- One of two opposed fingers that hold a paper cup from the sides.
- Datum: the gripper's middle plane as y = 0; z = 0 on its front face.
- The jaw's outer face is at y = 30 when shut and moves out by 10 mm. The jaw reaches z = 15.5.
- It has two M4 threads at z = 8.5, 6 mm either side of the middle.
- Cups: 76 to 82 mm diameter where held, axis parallel to the jaw's face and square to z. They must centre themselves, stay clear of the jaws, and enter from the front.
- Two soft pads, 22 x 11 x 2 mm, will be glued on to touch the cup.
- Force: 70 N a jaw.
- Wet, wiped daily, near customers' hands.
- Yearly number: 1000.

A flat finger would let the cup roll out, so each one forms a shallow vee, and the pair touches the cup at four pads. A strip of 5052-H32, 4 mm thick and 24 wide, makes that with two bends. It is laser cut, tumbled and anodised. The tip moves near hands, and tumbling would only blunt square corners, so both are cut to a radius of 5 mm. The pad ends 5.5 mm short of the tip, so it keeps its seat.

From the jaw the strip leans out by 12° for 43 mm, then back in for 18 mm. The vee's apex lies at z = 65.6. An 82 mm cup then stays 9 mm clear of the jaw.

With pads on, the closed fingers touch a 72 mm circle, so even a 76 mm cup is gripped before the jaws meet their stop. Open, the pads leave 89 mm for it to enter.

At 12° a cup that comes in off its middle slides along the pads only if friction is under tan 12° = 0.21. Soft rubber on paper has 0.5 or more, so on bare pads the cup would stick where it is first touched. The pads' designer is therefore asked to face them with PTFE film, whose friction is about 0.1. It is 0.1 mm thick, etched on its back so that it bonds, and counts within the pads' 2 mm. Without it the fingers mustn't be used. The pair then still holds 2 × 70 N × 0.1 = 14 N along the cup's axis, and a full cup weighs some 5 N. But that weight alone takes 5 N / (2 × 0.1) = 25 N a jaw, and a paper wall may fold under less. Full cups of cold water must be lifted and carried so before any hot drink is. If they fold or slip, the film won't do: bare rubber needs a vee of over 27°, and jaws that open further.

The grip bends the strip most at its screws: 70 N × 57 mm = 4 N m. Beside the two holes 15 x 4 mm remain in all, or 40 mm³, which gives 100 MPa. The alloy yields at about 190.

The model, in CadQuery:

```python
"""Finger. A strip bent to a shallow vee; the two vees cradle a cup of 76 to 82. Shut, the pads touch a circle of 72; open, they let 89 in between their tips.
The gripper's front face lies at z = 196.5 here."""

import math
import cadquery as cq

JAW_Y = 30
JAW_Z = 205
JAW_PITCH = 12
FINGER_T, FINGER_H, FINGER_SPLAY, FINGER_ROOT, FINGER_LEGS, FINGER_BEND = 4, 24, 12, (198, 220), (43, 18), 5
FINGER_CORNER = 5  # at the free tip, which moves near hands; it ends short of the pad
CLEARANCE = {2.5: 2.9, 3: 3.4, 4: 4.5, 5: 5.5, 6: 6.6, 8: 9}


def splayed(length, side):
    """A stretch of a finger's leg: outward to the vee's apex, or with side -1 back in to the tip."""
    return cq.Vector(side * math.sin(math.radians(FINGER_SPLAY)), math.cos(math.radians(FINGER_SPLAY))) * length


# (y, z) along the middle of the strip
FINGER_KNEE = cq.Vector(JAW_Y + FINGER_T / 2, FINGER_ROOT[1])
FINGER_APEX = FINGER_KNEE + splayed(FINGER_LEGS[0], 1)
FINGER_TIP = FINGER_APEX + splayed(FINGER_LEGS[1], -1)

# from each corner to where its bend begins and ends
bend_radius = FINGER_BEND + FINGER_T / 2
knee_trim = bend_radius * math.tan(math.radians(FINGER_SPLAY / 2))
apex_trim = bend_radius * math.tan(math.radians(FINGER_SPLAY))
apex_start = FINGER_APEX - splayed(apex_trim, 1)

middle = (
    cq.Workplane("YZ")
    .moveTo(FINGER_KNEE.x, FINGER_ROOT[0])
    .lineTo(FINGER_KNEE.x, FINGER_KNEE.y - knee_trim)
    .tangentArcPoint(FINGER_KNEE + splayed(knee_trim, 1), relative=False)
    .lineTo(apex_start.x, apex_start.y)
    .tangentArcPoint(FINGER_APEX + splayed(apex_trim, -1), relative=False)
    .lineTo(FINGER_TIP.x, FINGER_TIP.y)
)

holes = (
    cq.Workplane("XZ", origin=(0, JAW_Y + FINGER_T, JAW_Z))
    .pushPoints([(JAW_PITCH / 2, 0), (-JAW_PITCH / 2, 0)])
    .circle(CLEARANCE[4] / 2)
    .extrude(FINGER_T)
)

finger = (
    cq.Workplane("XY", origin=(0, FINGER_KNEE.x, FINGER_ROOT[0]))
    .rect(FINGER_H, FINGER_T)
    .sweep(middle)
    .faces(">Z")
    .edges("<X or >X")
    .fillet(FINGER_CORNER)
    .cut(holes)
)

result = finger
```
